A linear stage is sold without its motor. This part carries the customer's servo on the stage's housing, and is the piece that changes for another motor.

Measured from the screw's axis and the housing's front face:

- Motor: pilot 30 mm diameter and up to 3 mm high, four M4 screws on a 46 mm circle at 45 degrees, driven from the motor's side; shaft 8 x 25 mm
- Housing: bore 30 mm, four M3 threads 6 mm deep on a 40 mm circle, 30 degrees above and below level; face 59 mm wide, from 22 below to 21 above the axis
- Coupling: 26 mm diameter, starts 7.5 mm behind the face, clamp screw at 11 mm; the shaft must pass that screw by at least 3 mm
- Torque: 0.95 N m peak
- Dry indoor use, 1,500 a year

Shaft length sets the thickness. At 10 mm, the 25 mm shaft ends 15 mm behind the housing's face, 4 mm past the clamp screw.

I mill the adapter from 6061 bar in two set-ups and anodise it. A 29.95 mm spigot, 2 mm long, centres it in the housing. A 30 mm recess, 3.5 mm deep, centres the motor. The 27 mm bore between them lets the coupling pass.

The M4 holes are tapped right through, because the motor's screws come from its own side. The M3 heads must lie below the motor's flange, so they are sunk 7 mm deep, with 3 mm of metal under them. The outline is 42 x 43 mm. It leaves only 0.7 mm outside these counterbores; that skin carries no load. Four M3 screws hold 0.95 N m easily: at 20 mm radius it is 12 N a screw.

CAD program (FreeCAD, mm):

```python
"""Motor adapter. Its back lies on z = 0."""

from math import cos, radians, sin

import FreeCAD as App
import Part
from FreeCAD import Vector

EDGE = 0.3
CLEAR = {2.5: 2.9, 3: 3.4, 4: 4.5, 5: 5.5}
BODY_TOP = 21
BODY_BOTTOM = -22
HOUSING_BORE = 30
ADAPTER_W, ADAPTER_T, ADAPTER_CHAMFER, ADAPTER_BORE = 42, 10, 1.2, 27
SPIGOT_D, SPIGOT_L = HOUSING_BORE - 0.05, 2
PILOT_D, PILOT_DEPTH, MOTOR_PCD = 30, 3.5, 46  # flange of a 40 mm servo
MOTOR_SCREWS = [(MOTOR_PCD / 2 * cos(radians(a)), MOTOR_PCD / 2 * sin(radians(a))) for a in (45, 135, 225, 315)]
ADAPTER_PCD = 40
M3_CBORE_D = 6
ADAPTER_GRIP = 3
ADAPTER_SCREWS = [(ADAPTER_PCD / 2 * cos(radians(a)), ADAPTER_PCD / 2 * sin(radians(a))) for a in (30, 150, 210, 330)]


def led_in_hole(d, depth, top, lead_in=EDGE):
    """A seat with a chamfer at its mouth."""
    seat = Part.makeCylinder(d / 2, depth, Vector(0, 0, top - depth))
    mouth = Part.makeCone(d / 2 - lead_in, d / 2 + lead_in, 2 * lead_in, Vector(0, 0, top - 2 * lead_in))
    return seat.fuse(mouth)


def body_outline(width, corner):
    x, c = width / 2, corner
    points = [
        (-x + c, BODY_BOTTOM),
        (x - c, BODY_BOTTOM),
        (x, BODY_BOTTOM + c),
        (x, BODY_TOP - c),
        (x - c, BODY_TOP),
        (-x + c, BODY_TOP),
        (-x, BODY_TOP - c),
        (-x, BODY_BOTTOM + c),
    ]
    return Part.Face(Part.makePolygon([Vector(px, py, 0) for px, py in points + points[:1]]))


adapter = body_outline(ADAPTER_W, ADAPTER_CHAMFER).extrude(Vector(0, 0, ADAPTER_T))
adapter = adapter.makeChamfer(EDGE, [e for e in adapter.Edges if e.CenterOfMass.z > ADAPTER_T - 0.01])

spigot = Part.makeCylinder(SPIGOT_D / 2, SPIGOT_L, Vector(0, 0, -SPIGOT_L))
spigot = spigot.makeChamfer(EDGE, [e for e in spigot.Edges if e.CenterOfMass.z < -SPIGOT_L + 0.01])
adapter = adapter.fuse(spigot).removeSplitter()

bottom = -SPIGOT_L - 1
through = ADAPTER_T + 1 - bottom
adapter = adapter.cut(led_in_hole(PILOT_D, PILOT_DEPTH, ADAPTER_T))
adapter = adapter.cut(Part.makeCylinder(ADAPTER_BORE / 2, through, Vector(0, 0, bottom)))
for x, y in MOTOR_SCREWS:
    adapter = adapter.cut(Part.makeCylinder(4 / 2, through, Vector(x, y, bottom)))
for x, y in ADAPTER_SCREWS:
    adapter = adapter.cut(Part.makeCylinder(CLEAR[3] / 2, through, Vector(x, y, bottom)))
    adapter = adapter.cut(Part.makeCylinder(M3_CBORE_D / 2, ADAPTER_T, Vector(x, y, ADAPTER_GRIP)))

result = adapter.removeSplitter()
Part.show(result)
```
